When a robot's base joint overruns, this part must stop it, and in a bad crash it should be the only thing spoiled. It hangs from the turning link in a 20 mm socket, 38 mm deep, at 84 mm radius, with a hole for an M6 screw through the socket's roof; the fixed dog's top edge, rounded by 3 mm, is 44 mm below the socket's mouth and the floor beside the dog is 62 mm below it, and a urethane sleeve of 9 mm bore, 12 mm outside and 15 mm length cushions the contact. With the joint at zero, half a turn from the dog, the space under the socket is deep enough for the pin to drop out, and a window in the base, behind a screwed panel, lets it through. It must hold the drive's peak of 395 N m, take 119 J from a run-in at full speed with the load at the tool face, pass no more than 7.5 kN to the castings, and be changed on site.

This is a mechanical fuse, so it has to bend and not snap. I turn it from 42CrMo4 bar bought hardened and tempered, and leave it in that state.

The drive's peak gives 395 / 0.084 = 4.7 kN. As the pin leans, contact moves up to the dog's edge, about 45 mm from the end of the root fillet. A 12 mm shank has a plastic modulus of 12³/6 = 288 mm³, so with bar ordered for a yield of 785 MPa it folds at about 5 kN. It hardens as it bends, to an estimated 7.5 kN. The outer fibres yield earlier, so leaning on the stop at peak torque leaves a slight set; how much is to be tested. Folding by about 26° takes up the 119 J (estimate).

The root is 19.96 mm, a slip fit, with an M6 thread in its end, so one screw frees it. A 2 mm fillet eases the step to the shank, and the tip is 9 mm for the sleeve.

The model, in CadQuery:

```python
"""Stop pin, drawn tip up: z = 0 is the socket's mouth, and z runs downward in the robot. Hangs from the turning link, 44 free above the fixed dog. 
With the joint at zero, the base's panel off and the pin's one screw out, it drops from its socket and comes out through the window behind the panel"""

import cadquery as cq

LEAD_IN = 0.5
DOG_TOP = 86
STOP_MOUTH_Z = 130
STOP_ROOT_D, STOP_ROOT, STOP_SHANK_D, STOP_FILLET, J1_SLEEVE = 20, 38, 12, 2, (9, 12, 15)
STOP_THREAD = 12
FIT = 0.04
PITCH = {3: 0.5, 4: 0.7, 5: 0.8, 6: 1, 8: 1.25}
TAP_DRILL = {3: 2.5, 4: 3.3, 5: 4.2, 6: 5, 8: 6.8}


def pilot_depth(m, depth):
    return depth + 3 * PITCH[m]


def stop_pin_section():
    """From the tip, which carries the sleeve, over the shank that bends, to the root."""
    tip, shank, root, neck = J1_SLEEVE[0] / 2, STOP_SHANK_D / 2, (STOP_ROOT_D - FIT) / 2, STOP_MOUTH_Z - DOG_TOP
    end = neck + J1_SLEEVE[2]
    return (
        cq.Workplane("XZ")
        .moveTo(0, end)
        .lineTo(tip - LEAD_IN, end)
        .lineTo(tip, end - LEAD_IN)
        .lineTo(tip, neck)
        .lineTo(shank, neck)
        .lineTo(shank, STOP_FILLET)
        .tangentArcPoint((shank + STOP_FILLET, 0), relative=False)
        .lineTo(root, 0)
        .lineTo(root, 1 - STOP_ROOT)
        .lineTo(root - 1, -STOP_ROOT)
        .lineTo(0, -STOP_ROOT)
        .close()
    )


pin = (
    stop_pin_section()
    .revolve(360, (0, 0, 0), (0, 1, 0))
    .faces("<Z").workplane(origin=(0, 0, -STOP_ROOT))
    .hole(6, STOP_THREAD)
    .faces("<Z").workplane(origin=(0, 0, -STOP_ROOT))
    .hole(TAP_DRILL[6], pilot_depth(6, STOP_THREAD))
)

result = pin
```
